At the end of an air cylinder's 12 mm rod, this part pushes on a steel lever and is never fastened to it. The rod has an M8 thread, 14 deep; the lever's edge is 4 mm thick and rounded to a 60 mm radius, 15 mm ahead of the rod's end, and that distance must be adjustable by a millimetre or two and then locked. The thrust is 1,924 N, some 200 times a day; as the lever swings, its line of contact wanders from 3 mm on one side of the rod's axis to 4 on the other. Yearly need: 500.

A narrow rounded edge on a flat face makes a line contact, here with 0.418 x √(1,924 x 210,000 / (4 x 60)) = 540 MPa. The edge also slides a little at each stroke. So the pad is C45 with an induction-hardened face, greased in use, and wear goes to neither part quickly.

The head is 18 mm across, which keeps the wandering line about 4 mm inside the face's edge. It is 8 mm thick. Behind it an M8 stud, 18 mm long, goes into the rod. A 4 mm lock nut and a gap of 3 mm fill the distance to the head, and the gap gives the adjustment; 11 mm of thread stay in the rod.

Head and stud are turned from one bar, so the face is square to the thread. The thread runs out without an undercut, and a small fillet under the head eases the stress there.

The part in FreeCAD (millimetres):

```python
"""Push pad. Its flat, hardened face, on z = 0, bears on the lever's rounded edge, greased; its M8 stud goes into the piston rod, and runs out without an undercut."""

import math

import FreeCAD as App
import Part
from FreeCAD import Vector

PAD_D, PAD_H = 18, 8
PAD_STUD = 18
STUD_R = 4
FILLET = 0.5


radius, end = PAD_D / 2, PAD_H + PAD_STUD

# The half section (radius, z), with the fillet at the foot of the stud
mid = FILLET * (1 - math.sqrt(0.5))
foot = Part.Arc(
    Vector(STUD_R + FILLET, 0, PAD_H),
    Vector(STUD_R + mid, 0, PAD_H + mid),
    Vector(STUD_R, 0, PAD_H + FILLET),
).toShape()
stud = Part.makePolygon([Vector(r, 0, z) for r, z in [
    (STUD_R, PAD_H + FILLET), (STUD_R, end - 0.8), (3.2, end), (0, end), (0, 0),
]])
pad = Part.makePolygon([Vector(r, 0, z) for r, z in [
    (0, 0), (radius - 0.5, 0), (radius, 0.5), (radius, PAD_H - 0.5), (radius - 0.5, PAD_H), (STUD_R + FILLET, PAD_H),
]])
section = Part.Face(Part.Wire(pad.Edges + [foot] + stud.Edges))

result = section.revolve(Vector(0, 0, 0), Vector(0, 0, 1), 360)
Part.show(result)
```
